A pool cleaner's driven wheel, with an acetal hub, turns at 26 rpm under up to 140 N on a fixed stub of glass-filled plastic, and needs a bearing surface between the two that lives in gritty, chlorinated water without grease. Measured from the frame's face outward, the stub is 24.0 mm across at zero, tapers 0.55° a side and ends at 35, where a retaining disc closes it; below the face, a pair of ribs on each side of the stub leaves a gap about 5 mm wide. The hub is 30.2 mm in bore at 2.6, has the same taper and lies between 3 and 34.6, and 60,000 of the bearings are needed a year.

Only one surface should run, so the bush sits tight on the stub and the wheel turns on its outside. The bore is 0.04 mm under the stub and has the same 0.55° taper, which is also the mould's draft. Pushing it home wedges it fast.

Two keys, 4.4 mm wide and 3 deep, drop between the frame's ribs and stop it from creeping round. The outside is 30 mm at its foot, for 0.2 mm running clearance. A flange 38 mm across and 2.6 thick takes the wheel's side thrust.

HDPE slides well on acetal when wet. The load is light: 140 N over 30 × 31.6 mm is 0.15 MPa, at 0.04 m/s. The 3 mm wall moulds easily.

The model, in CadQuery:

```python
"""Wheel bush. Tight on the stub's taper, so that the wheel has one running clearance only."""

import math
import cadquery as cq

stub_d = 24
stub_end = 55
stub_bush_d = 30
frame_depth = 20


def tan(degrees):
    return math.tan(math.radians(degrees))


length = stub_end - frame_depth
bore_d = stub_d - 0.04

bush = (
    cq.Workplane("XZ")
    .polyline([
        (bore_d / 2, 0),
        (38 / 2, 0),
        (38 / 2, 2.6),
        (stub_bush_d / 2, 2.6),
        (stub_bush_d / 2 - (length - 2.6) * tan(0.55), length),
        (bore_d / 2 - length * tan(0.55), length),
    ])
    .close()
    .revolve(360, (0, 0), (0, 1))
)

lugs = (
    cq.Workplane(cq.Plane(origin=(0, 0, 0.5), xDir=(1, 0, 0), normal=(0, 0, -1)))
    .pushPoints([(15.5, 0), (-15.5, 0)])
    .rect(5, 4.4)
    .extrude(3.5, taper=1)
)

result = bush.union(lugs)
```
